It holds the motor of a robot joint behind a strain wave gear and keeps the gear's grease out of the motor. Datum: its front face, on the gear housing; depths run rearward.

- Gear ring: Ø69.98, ends at 3.5. Twelve screw heads, Ø5.5 on Ø62, end at 6.5.
- Shaft seal 20 x 28 x 4 from 4.5; ball bearing 20 x 32 x 7 from 9.5.
- Stator: Ø70, from 16.5 to 26.5. Its windings, Ø53.6 to Ø66, stand 5 out at both ends. The magnet rotor, Ø40 to Ø49.8, turns inside it from 14.5 to 28.5.
- A rear cover seats at 34.5, enters 2 with a Ø70.06 pilot, and has two M2.5 screws on Ø75 at 30° and 210°.
- Four M2.5 ties on Ø75, from 75°, run through to the gear housing.
- It must pass through a Ø81 bore.
- 135 N of thrust on the bearing; the stator sheds heat.
- 4,500 a year.

Gear ring, seal, bearing and stator must share one axis, so this is a turned part, from 6061 bar, which also carries the stator's heat outward. It is Ø80 and 34.5 long, with one web between grease and motor.

The front bore, Ø70 and 4.5 deep, centres on the gear ring. Behind it the web holds the seal in a Ø28 seat and the bearing in a Ø32.005 seat. A 1 mm lip between them, bored 25.4, takes the thrust on the bearing's outer ring.

Two ring channels keep the part short. One, 2.5 deep, clears the screw heads by 0.5 mm at its floor and 0.3 mm at its inner wall. The other, 6 deep, lets the windings reach forward round the bearing, clear by 1 mm at its floor and 0.5 mm at its outer wall. The web is 3.5 mm where they overlap, and 2.5 mm of wall stays round the bearing, 1.5 mm clear of the turning rotor.

The stator is bonded in a 70.05 bore, against a shoulder. The rear cover's pilot sits in the same bore, 0.01 tight. The ties run in 2.9 mm holes through the 5 mm wall, with about 1 mm left on either side, so the drilling needs care.

The part in CadQuery (millimetres):

```python
"""Large motor housing. z runs forward, toward the gear, and the front face lies at z = -24."""

import cadquery as cq

floor = 4
clamp_web = 2.5
cup_length = 21.5
case = 80
ring = (70, 7.5)
ring_pilot = 4
nest = 2.5
motor = (70, 10)
winding = 5
rim = 2
ball = (20, 32, 7)
ball_split = 23.8
shaft_seal = (20, 28, 4)
tie_screw = (2.5, 45, 75, 4)  # thread, length, circle, count
rear_screw = (2.5, 10, 75, 2)
CLOSE = 0.005
HEAD_CHANNEL = (7, 3.5)
PITCH = {2.5: 0.45}
CLEARANCE = {2.5: 2.9}

cup_face = floor - clamp_web
ring_face = cup_face - cup_length
ring_back = ring_face - ring[1]
parting = ring_face - ring_pilot  # where the motor housing seats on the gear housing
seal_floor = ring_back - 1 - shaft_seal[2]
front_ball = seal_floor - 1 - ball[2]  # rear face of the front ball bearing
stack = front_ball - 2.5 + nest  # nest: how much further the front ball bearing reaches in under the windings
channel = stack + winding + 1
rear = stack - motor[1] - winding - 1  # front face of the rear flange
tail = rear - 2


def motor_housing():
    """Its pilot is on the rigid ring, and four tie screws hold it to the gear housing. It holds the shaft seal, the front ball bearing and the bonded stator."""
    pilot, outside = ring[0] / 2, case / 2
    stator, seat, seal, lip = motor[0] / 2 + 0.025, (ball[1] + CLOSE) / 2, shaft_seal[1] / 2, ball_split / 2 + 0.8
    edge, lead = 0.3, 0.4
    profile = [
        (pilot, parting - edge), (pilot + edge, parting),
        (outside - edge, parting), (outside, parting - edge),
        (outside, tail + edge), (outside - edge, tail),
        (stator + edge, tail), (stator, tail + edge),
        (stator, stack),
        (seat + lead, front_ball), (seat, front_ball + lead),
        (seat, seal_floor - 1),
        (lip, seal_floor - 1),
        (lip, seal_floor),
        (seal, seal_floor),
        (seal, ring_back - 1 - lead), (seal + lead, ring_back - 1),
        (pilot, ring_back - 1),
    ]
    body = cq.Workplane("XZ").polyline(profile).close().revolve(360, (0, 0, 0), (0, 1, 0))

    tie_holes = (
        cq.Workplane("XY", origin=(0, 0, parting))
        .polarArray(tie_screw[2] / 2, 75, 360, tie_screw[3])
        .circle(CLEARANCE[tie_screw[0]] / 2)
        .extrude(tail - parting)
    )

    # Threads are plain at their major diameter, with the tap drill running on under a blind one.
    thread, depth = rear_screw[0], 6.5
    rear_holes = cq.Workplane("XY", origin=(0, 0, tail)).polarArray(rear_screw[2] / 2, 30, 360, rear_screw[3])
    threads = rear_holes.circle(thread / 2).extrude(depth)
    drills = (
        cq.Workplane("XY", origin=(0, 0, tail))
        .polarArray(rear_screw[2] / 2, 30, 360, rear_screw[3])
        .circle((thread - PITCH[thread]) / 2)
        .extrude(depth + 3 * PITCH[thread])
    )
    return body.cut(tie_holes).cut(threads).cut(drills)


def head_channel():
    """Inner and outer diameter of the room for the heads of the rigid ring's screws."""
    return ring[0] - 2 * HEAD_CHANNEL[0] - 0.1, ring[0] - 0.1


def winding_channel():
    """Inner and outer diameter of the room for the front end winding."""
    return ball[1] + 5, motor[0] - 2 * rim + 1


housing = motor_housing()
for (inner, outer), mouth, bottom in (
    (winding_channel(), front_ball, channel),
    (head_channel(), ring_back - 1, ring_back - HEAD_CHANNEL[1]),
):
    housing = housing.cut(
        cq.Workplane("XY", origin=(0, 0, mouth)).circle(outer / 2).circle(inner / 2).extrude(bottom - mouth)
    )

result = housing
```
